- Closes the end of a robot arm's joint and comes off for service.
- Datum: the cap's foot, z = 0, on the joint's axis.
- It stands on an aluminium ring of outside Ø110 mm and bore Ø93, 8 mm high. Under the ring is the barrel's end, solid between radius 48 and 55, which can be tapped.
- Inside, leads arch up to z = 21 and stay within radius 44.5. Allow 8 mm above them for leads laid by hand.
- People lean on it and bump into it; no other load. Test hall, room temperature.
- White, with no sharp edges and nothing standing out beyond Ø110.
- 12 a year, with no money for moulds.

Twelve a year without a mould points to printing in PA12 powder, which also allows hollow flutes at no extra cost.

The leads and their allowance need 29 mm. The cap is 33 mm high with a 2.5 mm wall, which leaves 30.5 mm inside. A 6 mm radius rounds its top edge.

Eight M3 screws on Ø102 pass through the ring into the solid part of the barrel. They may not stand out beyond Ø110, so each lies in a flute 8 mm wide, open at the top for a straight key. The screw clamps a 2.5 mm foot at the flute's bottom, so it stays short. The flutes' inner walls come in to radius 44.5, the limit that the leads allow. Their edges are rounded by 1.5 mm for hands.

A lip of Ø92.5, 2 mm deep, centres the cap in the ring's Ø93 bore with room for the print's scatter.

The model, in build123d:

```python
"""White cap."""

import math
from build123d import *

def polar(radius, angle):
    return radius * math.cos(math.radians(angle)), radius * math.sin(math.radians(angle))


def bolt_circle(diameter, count, first=0.0):
    return [polar(diameter / 2, first + 360 * k / count) for k in range(count)]


CLEAR = {3: 3.4, 4: 4.5, 5: 5.5, 6: 6.6, 8: 9.0}
FLANGE_R = 66
BARREL_R = 55
CAP_RING_BORE_R = 46.5
CAP_H, CAP_EDGE_R, CAP_WALL, FLUTE_W, FLUTE_EDGE_R = 33, 6, 2.5, 8, 1.5
CAP_PCD = 102
CAP_HOLES = bolt_circle(CAP_PCD, 8, 22.5)
WELL_R, WELL_FLOOR, WELL_SLOT = 27, 12, 24
BUTTON_HOLE = 16.2
ON_BASE = (Align.CENTER, Align.CENTER, Align.MIN)


def chamfered(corners):
    """An outline in which each corner (a, b, chamfer) is broken."""
    points = []
    for before, corner, after in zip(corners[-1:] + corners[:-1], corners, corners[1:] + corners[:1]):
        if len(corner) == 2:
            points.append(corner)
            continue
        for other in (before, after):
            share = corner[2] / math.dist(corner[:2], other[:2])
            points.append(tuple(c + (o - c) * share for c, o in zip(corner[:2], other)))
    return points


def outline(corners, plane=Plane.XY, radius=0):
    with BuildSketch(plane) as sketch:
        Polygon(*chamfered(corners), align=None)
        if radius:
            fillet(sketch.vertices(), radius)
    return sketch.sketch


def turned(corners, mode=Mode.ADD):
    """Revolves a half section of (radius, z) corners."""
    revolve(outline(corners, Plane.XZ), Axis.Z, mode=mode)


def rods(places, diameter, start, end, plane=Plane.XY, mode=Mode.ADD):
    with Locations(*[plane.location * Pos(x, y, min(start, end)) for x, y in places]):
        Cylinder(diameter / 2, abs(end - start), align=ON_BASE, mode=mode)


def holes(places, diameter, start, end, plane=Plane.XY):
    rods(places, diameter, start, end, plane, Mode.SUBTRACT)


def cap_form(inset, with_well):
    """A cap with its eight flutes, so far inside the skin."""
    with BuildPart() as part:
        Cylinder(BARREL_R - inset, CAP_H - inset, align=ON_BASE)
        fillet(part.edges().sort_by(Axis.Z)[-1], CAP_EDGE_R - inset)
        with BuildSketch(Plane.XY.offset(CAP_WALL - inset)):
            with PolarLocations(CAP_PCD / 2 + 5, len(CAP_HOLES), 22.5):
                SlotCenterToCenter(10, FLUTE_W + 2 * inset)
        extrude(amount=CAP_H, mode=Mode.SUBTRACT)
        if not inset:
            fillet([edge for edge in part.edges(Select.NEW) if edge.center().Z > CAP_WALL + 1], FLUTE_EDGE_R)
        if with_well:
            with BuildSketch(Plane.XY.offset(WELL_FLOOR - inset)):
                Circle(WELL_R + inset)
                Rectangle(2 * FLANGE_R, WELL_SLOT + 2 * inset)
            extrude(amount=CAP_H, mode=Mode.SUBTRACT)
    return part.part


with_well = False

with BuildPart() as part:
    add(cap_form(0, with_well))
    add(cap_form(CAP_WALL, with_well), mode=Mode.SUBTRACT)
    lip = CAP_RING_BORE_R - 0.25
    turned([(lip - 1.2, -2), (lip, -2, 0.4), (lip, 0), (BARREL_R - 1, 0), (BARREL_R - 1, 2), (lip - 1.2, 2)])
    holes(CAP_HOLES, CLEAR[3], 0, CAP_WALL)
    if with_well:
        holes([(0, 0)], BUTTON_HOLE, 0, WELL_FLOOR)

result = part.part
```
